A wheel shaft leaves its gearbox through a 28 × 40 × 7 lip seal with a dust lip, but the shaft there is only 19.97 mm thick. We need the running surface between them, 1,200 a year. Taking the outer wheel bearing's face as zero, the seal sits from 2 to 9 mm and the steel wheel hub begins at 11. The wheel nut clamps bearing, this part and hub together with 30 kN. It is pushed in from the wheel's side, through the seal already in place and over the shaft's open keyway for the hub, which is 6 mm wide and runs from 11.5 to 43.5 mm. Outside are mud, wash water and spray chemicals; inside is grease, and neither may creep along the shaft. Speed is about 60 rpm.

Grit under the lips would score soft steel, and spray would rust a plain one. So the sleeve is turned from 420 stainless, hardened to 52 HRC and ground to 28 mm. It can be replaced without scrapping the shaft.

It is 11 mm long and fills the gap between bearing and hub, so the nut's force passes straight through it. The smallest end face has about 165 mm², of which the bearing's 1 mm corner leaves about 119 mm² in contact. That makes 250 MPa at 30 kN, easy for hardened steel.

The inner end tapers from 25.2 to 28 mm over 2.4 mm, so it opens the lips gently as it goes in. The bore is 20 mm and slides on the shaft. A groove in it, 22.4 across and 2.15 wide, takes a 20 × 1.5 O-ring, squeezed by about a fifth, which shuts the path along the shaft. The keyway's edges could nick the ring as it passes, so a plastic dummy key, flush with the shaft, must fill the keyway until the sleeve is home.

The part in CadQuery (millimetres):

```python
"""Seal sleeve. Hardened and plunge-ground under the seal's lips; an O-ring shuts its bore."""

import cadquery as cq

TRACK = 468
HUB_END = -24
CASE_X = 132
BIG_BEARING = (20, 47, 14)
SEAL = (28, 40, 7)
BEARING_Z = (29, 53)
SLEEVE_Z = BEARING_Z[1] + BIG_BEARING[2]
SLEEVE_LEAD = (1.4, 2.4)
O_GROOVE = (22.4, 2.15)
O_RING_Z = 73.5
SHAFT_D = 20
WHEEL_Z = TRACK / 2 - CASE_X

SPACER_EDGE = 0.3
SLEEVE_W = WHEEL_Z + HUB_END - SLEEVE_Z


def sleeve_outline():
    r, big, e = SHAFT_D / 2, SEAL[0] / 2, SPACER_EDGE
    return [
        (r, e),
        (r + e, 0),
        (big - SLEEVE_LEAD[0], 0),
        (big, SLEEVE_LEAD[1]),
        (big, SLEEVE_W - e),
        (big - e, SLEEVE_W),
        (r + e, SLEEVE_W),
        (r, SLEEVE_W - e),
    ]


sleeve = cq.Workplane("XZ").polyline(sleeve_outline()).close().revolve(360, (0, 0), (0, 1))
groove = (
    cq.Workplane("XY")
    .workplane(offset=O_RING_Z - SLEEVE_Z - O_GROOVE[1] / 2)
    .circle(O_GROOVE[0] / 2)
    .extrude(O_GROOVE[1])
)

result = sleeve.cut(groove)
```
